The landing legs of a beach rescue drone are plain tubes, and this part holds the top of one between two side plates. Datum: the point where the leg's axis crosses the line of the side screws.

- Leg: laminate tube, 20 mm outside and 17 inside. Its top end sits 2 mm above the datum and its sole is 245 mm below it. A crew must be able to change it by loosening one screw.
- Side plates: parallel, with inner faces 35 mm apart. Two M2.5 screws come through each, 10 mm inboard and outboard of the leg's axis, and enter by 4 mm.
- Outboard, a lamp lead passes 15 mm from the axis.
- The leg leans 20° from upright. A hard landing puts 48 N straight up on its foot.
- Sand and salt water.
- 200 needed a year.

A landing bends the leg at the socket's mouth with 48 × sin 20° × 0.224 = 3.7 N·m, so the tube needs depth as well as grip. The bore takes in 23 mm of it and ends in a shoulder. A 16 mm window stays open above.

I mill the socket from 6061-T6. The head is 8 mm thick and 35 mm wide, fills the space between the plates, and carries their four M2.5 threads. Below it a 25 mm collar leaves 2.45 mm of wall round the 20.1 mm bore.

One M2.5 screw through an inboard lug closes the collar. A lengthwise slit alone would leave the collar tied to the stiff head. A second 1 mm cut across, just under the head and 2 mm past the axis, frees it. I estimate that about 110 N then takes up the 0.1 mm of play, and the screw can give far more. Outboard the head ends at 13.5 mm, clear of the lead.

CAD program (OpenSCAD, mm):

```openscad
// Leg socket.

$fn = 96;

PITCH = 0.45;  // M2.5
CLEAR = 2.7;
TAP = 2.5;
CLAMP_W = 35;
LEAD_IN = 0.5;
LEG_D = 20;
LEG_WALL = 1.5;
SOCKET_L = 27;
SOCKET_HEAD = 4;
SOCKET_BOLT = 10;
SOCKET_D = 25;
SOCKET_END = -21;
SOCKET_SEAT = 2;
SOCKET_PLAY = 0.1;
LUG_X = -20;
LUG_W = 10;
PINCH_X = -16.2;
PINCH_Z = -15.5;
SLIT = 1;
SLIT_TO = -5.5;
CROSS_CUT = 2;  // a second slit frees the collar from the head to this far past the axis: about 110 N of the screw's 1000 close the play
SIDES = [1, -1];
SOCKET_WINDOW = LEG_D - 2 * LEG_WALL - 1;
eps = 0.01;

// A hole along y, drilled towards the middle from the given side.
module plain(at, side, d, depth) {
    translate(at)
        rotate([side * 90, 0, 0])
            translate([0, 0, -eps])
                cylinder(d = d, h = depth + eps);
}

module tapped(at, side, thread, depth) {
    plain(at, side, TAP - PITCH, depth);
    plain(at, side, TAP, thread);
}

// A box between limits.
module block(xs, ys, zs) {
    translate([xs[0], ys[0], zs[0]])
        cube([xs[1] - xs[0], ys[1] - ys[0], zs[1] - zs[0]]);
}

module socket_holes() {
    for (x = SIDES, s = SIDES)
        tapped([x * SOCKET_BOLT, s * CLAMP_W / 2, 0], s, 5.5, 7.5);
    plain([PINCH_X, LUG_W / 2, PINCH_Z], 1, CLEAR, LUG_W / 2);
    tapped([PINCH_X, -LUG_W / 2, PINCH_Z], -1, LUG_W / 2 + 0.5, LUG_W / 2 + 1.5);
}

module socket_neck() {
    offset(r = -3.2) offset(delta = 3.2) {
        circle(d = SOCKET_D);
        offset(r = 1) offset(delta = -1)
            translate([LUG_X, -LUG_W / 2])
                square([-LUG_X, LUG_W]);
    }
}

module socket_head() {
    right = SOCKET_L / 2;
    side = CLAMP_W / 2;
    offset(r = 1) offset(delta = -1)
        polygon([
            [LUG_X + 4, -side], [right, -side],
            [right, side], [LUG_X + 4, side],
            [LUG_X, side - 4], [LUG_X, -side + 4]
        ]);
}

module socket_bore() {
    bore = (LEG_D + SOCKET_PLAY) / 2;
    rotate_extrude()
        polygon([
            [0, SOCKET_END - eps],
            [bore + LEAD_IN + eps, SOCKET_END - eps],
            [bore, SOCKET_END + LEAD_IN],
            [bore, SOCKET_SEAT],
            [SOCKET_WINDOW / 2, SOCKET_SEAT],
            [SOCKET_WINDOW / 2, SOCKET_HEAD + eps],
            [0, SOCKET_HEAD + eps]
        ]);
}

module leg_socket() {
    difference() {
        union() {
            translate([0, 0, -SOCKET_HEAD])
                linear_extrude(2 * SOCKET_HEAD) socket_head();
            translate([0, 0, SOCKET_END])
                linear_extrude(-SOCKET_END) socket_neck();
        }
        socket_bore();
        block([LUG_X - eps, 0], [-SLIT / 2, SLIT / 2], [SOCKET_END - eps, SLIT_TO]);
        block([LUG_X - eps, CROSS_CUT], [-SOCKET_D, SOCKET_D], [SLIT_TO - SLIT / 2, SLIT_TO + SLIT / 2]);
        socket_holes();
    }
}

leg_socket();
```
